One side of a robot's hand hangs on a reducer, and this part joins the two. Datum: the reducer's axis and output face; outward is away from the reducer, x runs toward the tool.
- Reducer output: Ø144, 7 mm proud of the fixed case, twelve M10 on Ø124, the first 15° from x, and a 6 mm pin on the same circle at x 62.
- Fixed case: Ø168, with a flange of Ø204 that begins 48 mm inward of the output face.
- Hand: its foot lies 21 mm inward of the output face, between x 106 and 157. Threads M10 at x 120 (±24 and ±50 across) and x 144 (±38 and ±63); a 6 mm pin at x 132.
- All screws are class 12.9 and go in from outside.
- Beyond x 105 a hose clamp swings past: nothing may stand more than 10 mm outward there, screw heads included.
- The reducer's grease outlet is on its axis.
- To set the joint's zero, a gauge pin enters a 6 mm hole in the part's side, at x 0 and 7 mm outward.
- 2.0 kN m peak about the axis; 3,000 a year.

The torque goes in at the reducer's ring of screws and out at the foot. Over a lever of about 130 mm, 2.0 kN m is 15 kN; eight M10 screws at 45 kN each hold 8 x 45 x 0.15 = 54 kN by friction.

A plate with a foot on one side needs no core, so it is sand cast flat in ductile iron. Reducer seat and foot face the same way and are milled in one set-up, which keeps the 21 mm between them true.

The reducer's end is round, with a radius of 82 mm. Its pilot recess is 5 mm deep, so the rim stays 2 mm off the fixed case. There the plate is 18 mm thick. Toward the foot the outside slopes down by 19 mm, and the foot's screw heads end 7 mm outward, clear of the hose clamp. An M8 port on the axis lets grease out, and two more M8 threads take jacking screws that push the part off its pilot.

The part in build123d (millimetres):

```python
"""Fork cheek. The reducer's axis is the y axis, its output face lies at y = -125, and outward is -y."""

import math
from collections import namedtuple
from build123d import *

X, Y, Z = Vector(1, 0, 0), Vector(0, 1, 0), Vector(0, 0, 1)
STOCK = 4  # machining stock on the castings
DRAFT = 1.5
LEAD_IN = 0.5  # chamfer on seats, spigots and shaft ends
SEAL_LEAD, SEAL_LEAD_ANGLE = 2, 20  # the cone of a bore that an O-ring or a lip seal enters
PILOT_PLAY = 0.04
SPIGOT_PLAY = 0.2  # of a pilot over 300 mm, in place of PILOT_PLAY; this part has none
DOWEL_D, DOWEL_L = 6, 16  # one pin clocks each flange
EDGE_RUN_OUT = 0.5
PORT = 8
PITCH = {4: 0.7, 5: 0.8, 6: 1, 8: 1.25, 10: 1.5, 12: 1.75, 14: 2, 16: 2, 20: 2.5}
CLEARANCE = {4: 4.5, 5: 5.5, 6: 6.6, 8: 9, 10: 11, 12: 13.5, 16: 17.5, 20: 24}


def evenly(count, first=0.0):
    return tuple(first + 360 * k / count for k in range(count))


Reducer = namedtuple("Reducer", "name ratio kg width lip flange_d flange body_d carrier_d case_circle case_angles case_screw out_circle out_angles out_screw pocket_d sun_d bore")
J5_RV = Reducer("cycloidal reducer 1000 N m, 81:1, with input shaft in its own bearings", 81, 14, 80, 7, 204, (48, 72), 168, 144, 186, tuple(first + 27 * k for first in (13.5, 211.5) for k in range(6)), 8, 124, evenly(12, 15), 10, 108, 24, 0)
J5_RV_Y = -125
HAND_BRIDGE = [(106, 0), (107.5, 56, 11), (121, 76, 14), (155, 76, 4), (157, 0), (155, -76, 4), (121, -76, 14), (107.5, -56, 11)]
FOOT_Y, FOOT_SEAT_Y, FORK_R, FORK_SEAT_Y = -104, -122, 82, -141  # the fork's right cheek and its foot
FOOT_SCREW_SPOTS = [(120, 24), (120, 50), (144, 38), (144, 63)]


def facing(point, way, across=None):
    """The place at a point whose z runs along way."""
    way = Vector(way).normalized()
    across = across or (Y if abs(way.X) > 0.01 and abs(way.Y) < 0.01 else Z if abs(way.X) > 0.01 else X)
    return Plane(origin=point, x_dir=across, z_dir=way).location


def point(place, *xyz):
    return (place * Pos(*xyz)).position


def way_of(place, way=Z):
    return point(place, way) - place.position


def polar(radius, angle):
    return radius * math.cos(math.radians(angle)), radius * math.sin(math.radians(angle))


def circle_of(place, diameter, angles, z=0):
    return [point(place, *polar(diameter / 2, a), z) for a in angles]


def oblong(u0, u1, v0, v1, radius=0):
    (u0, u1), (v0, v1) = sorted((u0, u1)), sorted((v0, v1))
    return [(u0, v0, radius), (u1, v0, radius), (u1, v1, radius), (u0, v1, radius)]


def centred(width, height, radius=0, u=0, v=0):
    return oblong(u - width / 2, u + width / 2, v - height / 2, v + height / 2, radius)


def outline(corners):
    """A closed sketch through (u, v) or (u, v, corner radius)."""
    with BuildSketch() as sketch:
        Polygon(*[c[:2] for c in corners], align=None)
        for u, v, *radius in corners:
            if any(radius):
                fillet(sketch.vertices().sort_by_distance((u, v, 0))[0], radius[0])
    return sketch.sketch


def turned(profile, way=Z, through=(0, 0, 0)):
    """A profile of (radius, height) revolved about an axis."""
    with BuildPart() as body:
        revolve(Plane.XZ * outline(profile), Axis.Z)
    return facing(through, way) * body.part


def sleeve(bore, outside, z0, z1, way=Z, through=(0, 0, 0)):
    return turned(oblong(bore / 2, outside / 2, z0, z1), way, through)


def block(corners, axis, start, end, draft=0, edge=0):
    """An outline in (y, z), (x, z) or (x, y), drawn along that axis from start to end, with draft and a rounded far edge."""
    plane, sense = {"x": (Plane.YZ, 1), "y": (Plane.XZ, -1), "z": (Plane.XY, 1)}[axis]
    way = plane.z_dir * sense * math.copysign(1, end - start)
    face = (plane.offset(sense * start) * outline(corners)).face()
    with BuildPart() as body:
        extrude(face if face.normal_at().dot(way) > 0 else -face, abs(end - start), taper=draft)
        if edge:
            fillet(body.faces().sort_by(Axis((0, 0, 0), way))[-1].edges(), edge)
    return body.part


Cut = namedtuple("Cut", "kind name way spots d depth inner sealed", defaults=(0, False))


def lead_in(sealed):
    """The width and the length of a bore's chamfer."""
    return (SEAL_LEAD * math.tan(math.radians(SEAL_LEAD_ANGLE)), SEAL_LEAD) if sealed else (LEAD_IN, LEAD_IN)


def faced(name, way, spots, d, inner=0, high=STOCK + 1):
    return Cut("face", name, way, spots, d, high, inner)


def drilled(name, way, spots, screw, depth):
    return Cut("drill", name, way, spots, CLEARANCE[screw], depth)


def tapped(name, way, spots, screw, depth):
    return Cut("tap", name, way, spots, screw, depth)


def reamed(name, way, *spots):
    return Cut("ream", name, Vector(way), spots, DOWEL_D, DOWEL_L / 2 + 2)


def rim_of(cut, away):
    """The outline of a broken edge, moved so far off the metal."""
    with BuildSketch() as rim:
        add(outline(cut.d)) if isinstance(cut.d, list) else Circle(cut.d / 2)
        offset(amount=-away if cut.inner else away, kind=Kind.INTERSECTION)
    return rim.face()


def drill_point(d):
    return d / 2 / math.tan(math.radians(59))


def edge_room(cut):
    high = cut.depth + EDGE_RUN_OUT
    rim = rim_of(cut, -cut.depth if cut.inner else EDGE_RUN_OUT)
    rim = rim if rim.normal_at().Z > 0 else -rim
    with BuildPart() as room:
        if cut.inner:
            extrude(-rim, high, taper=45)
        else:
            extrude(Pos(0, 0, -high) * rim, high)
            extrude(Pos(0, 0, -high) * rim, high, taper=45, mode=Mode.SUBTRACT)
    return room.part


def cutter(cut):
    """The room that one spot of a feature takes."""
    if cut.kind == "pad":
        return block(centred(*cut.d, 10), "z", 0, cut.depth)
    if cut.kind == "edge":
        return edge_room(cut)
    r, h = cut.d / 2, cut.depth
    if cut.kind == "flank":  # an upright face that looks toward -y, cut by the mill's side
        return block(oblong(-r, r, -STOCK, 0), "z", 0, h)
    if cut.kind == "face":
        return sleeve(0, cut.d, 0, h)
    if cut.kind in ("spigot", "ring", "back"):
        return sleeve(cut.inner, cut.d, 0, h)
    if cut.kind == "bore":
        wide, long = lead_in(cut.sealed)
        return turned([(0, -h), (r, -h), (r, -long), (r + wide, 0), (0, 0)])
    if cut.kind == "tap":
        core, deep = cut.d - PITCH[cut.d], h + 2 * PITCH[cut.d]
        return turned([(0, -deep - drill_point(core)), (core / 2, -deep), (core / 2, -h), (r, -h), (r, 1), (0, 1)])
    return turned([(0, -h - drill_point(cut.d)), (r, -h), (r, 1), (0, 1)])


def machine(cuts):
    """Takes the features from the part that is being built."""
    for last in (False, True):
        rooms = [facing(spot, cut.way) * room for cut in cuts if (cut.kind in ("drill", "tap", "edge")) == last for room in [cutter(cut)] for spot in cut.spots]
        if rooms:
            add(rooms, mode=Mode.SUBTRACT)


def pilot_bore(d):
    return d + (SPIGOT_PLAY - PILOT_PLAY) * (d > 300)


def carrier_seat(joint, rv, place, cored, rim, grip):
    """Pilot recess and screw holes for a reducer's output."""
    way, z = way_of(place), rv.lip - 2
    return [faced(f"{joint} carrier rim", way, [point(place, 0, 0, z)], rim, cored),
            Cut("bore", f"{joint} carrier pilot", way, [point(place, 0, 0, z)], pilot_bore(rv.carrier_d), z, cored),
            drilled(f"{joint} carrier screws", way, circle_of(place, rv.out_circle, rv.out_angles), rv.out_screw, grip + STOCK + 1)]


def dowel_place(rv, part):
    """Between the last screw and the first of a reducer's case or carrier; z points into the reducer, and x away from its axis."""
    circle, angles, z, way = (rv.case_circle, rv.case_angles, rv.flange[1], -Z) if part == "case" else (rv.out_circle, rv.out_angles, 0, Z)
    outward = Vector(polar(circle / 2, (angles[0] + angles[-1]) / 2 + 180))
    return facing(outward + Z * z, way, outward)


def dowel_hole(rv, part, place):
    at = place * dowel_place(rv, part)
    return reamed(f"{part} dowel", way_of(at), at.position)


J5_RV_AT = facing((0, J5_RV_Y, 0), Y)
FOOT_SCREWS, FOOT_DOWEL = [Vector(x, FOOT_Y, side * z) for x, z in FOOT_SCREW_SPOTS for side in (-1, 1)], Vector(132, FOOT_Y, 0)
FORK_PARTING, FORK_PORT = J5_RV_Y + J5_RV.lip - 2 + STOCK, Y * (FORK_SEAT_Y - 2)
FORK_JACKS = [FORK_PORT + Vector(66, 0, z) for z in (-67, 67)]
FORK_JIG = [tapped("grease port and jacking threads", -Y, [FORK_PORT, *FORK_JACKS], PORT, 32), reamed("J5 mastering hole", Z, (0, -132, FORK_R))]
FORK_CUTS = [*carrier_seat("J5", J5_RV, J5_RV_AT, 0, J5_RV.body_d + 6, J5_RV_Y - FORK_SEAT_Y),
             dowel_hole(J5_RV, "carrier", J5_RV_AT),
             Cut("pad", "foot face", Y, [(124, FOOT_Y, 0)], (80, 164), STOCK + 3),
             drilled("foot screws", Y, FOOT_SCREWS, 10, FOOT_Y - FOOT_SEAT_Y + STOCK),
             reamed("foot dowel", Y, FOOT_DOWEL),
             faced("carrier screw seats", -Y, circle_of(J5_RV_AT, J5_RV.out_circle, J5_RV.out_angles, FORK_SEAT_Y - J5_RV_Y), 20, high=3),
             faced("foot screw seats", -Y, [p + Y * (FOOT_SEAT_Y - FOOT_Y) for p in FOOT_SCREWS], 20, high=3)]


def fork_cheek_skin():
    end, half = HAND_BRIDGE[4][0], HAND_BRIDGE[2][1]
    with BuildPart() as cheek:
        add(block([(-FORK_R, -FORK_R, FORK_R - 3), (end, -half, 8), (end, half, 8), (-FORK_R, FORK_R, FORK_R - 3)], "y", FORK_PARTING, FORK_PORT.Y, DRAFT, 3))
        add(block([(78, FORK_PORT.Y - 3), (104, FOOT_SEAT_Y - 2, 10), (180, FOOT_SEAT_Y - 2), (180, FORK_PORT.Y - 3)], "z", -100, 100), mode=Mode.SUBTRACT)  # the conduit's clamp swings past here
        add(block(oblong(91, end - 1, 1 - half, half - 1, 8), "y", FORK_PARTING, FOOT_Y + STOCK, DRAFT))
    return cheek.part


with BuildPart() as cheek:
    add(fork_cheek_skin())
    machine(FORK_JIG + FORK_CUTS)

result = cheek.part
```
